Join a motor-driven crank to the arm that swings a rain sampler's lid. The two pivots are parallel and 356 mm apart.

- Each pivot is a fixed sleeve of 9.95 mm diameter, with 17.4 mm between its collar and its washer.
- Each takes two dry flanged bushes, 10 × 12 × 7 mm, with flanges 18 mm across and 1 mm thick.
- At one end of the stroke the link folds back flat over the crank and its hub. Their outer face is 3 mm inside the link's inner face, so nothing on the link may stick out inward by more than the bush flanges do.
- The load is 800 N at most, pushing or pulling.
- It hangs outside the machine, in rain and ice, and gets no grease.

One per machine, 100 machines a year.

Because it folds flat over the crank, the link has to be a plain bar without bosses. I make it from 6061-T6 flat bar, 20 × 15 mm, sawn and then milled to round ends.

The sleeves set the thickness. From 17.4 mm, two bush flanges take 2 mm and end play 0.4 mm, which leaves 15 mm.

Each end has a 12 mm reamed seat right through, 356 mm apart, with 0.5 mm lead-ins so that the bushes press in from both faces without shaving. The two 7 mm bushes fit in the 15 mm depth with a gap between them.

Width is the free choice. With 20 mm, 4 mm of metal stands on each side of a seat, and 800 N over 8 × 15 mm is 7 MPa. Buckling about the thin axis would take about 30 kN. The 20 mm is there for wall round the bushes, not for strength.

The part in FreeCAD (millimetres):

```python
"""Link."""

import FreeCAD as App
import Part
from FreeCAD import Vector

LEAD_IN = 0.5
BAR_WIDTH, BAR = 20, 15
LINK = 356
BUSH_SEAT = 12


def seat(diameter):
    """A reamed hole through a bar, with a lead-in at both mouths."""
    r = diameter / 2
    hole = Part.makeCylinder(r, BAR)
    bottom = Part.makeCone(r + LEAD_IN, r, LEAD_IN)
    top = Part.makeCone(r, r + LEAD_IN, LEAD_IN, Vector(0, 0, BAR - LEAD_IN))
    return hole.multiFuse([bottom, top]).removeSplitter()


tail = 0
length = LINK
seats = [0, LINK]

r = BAR_WIDTH / 2
outline = Part.Wire([
    Part.LineSegment(Vector(-tail, -r, 0), Vector(length, -r, 0)).toShape(),
    Part.Arc(Vector(length, -r, 0), Vector(length + r, 0, 0), Vector(length, r, 0)).toShape(),
    Part.LineSegment(Vector(length, r, 0), Vector(-tail, r, 0)).toShape(),
    Part.Arc(Vector(-tail, r, 0), Vector(-tail - r, 0, 0), Vector(-tail, -r, 0)).toShape(),
])
bar = Part.Face(outline).extrude(Vector(0, 0, BAR))
for x in seats:
    bar = bar.cut(seat(BUSH_SEAT).translated(Vector(x, 0, 0)))

result = bar
Part.show(result)
```
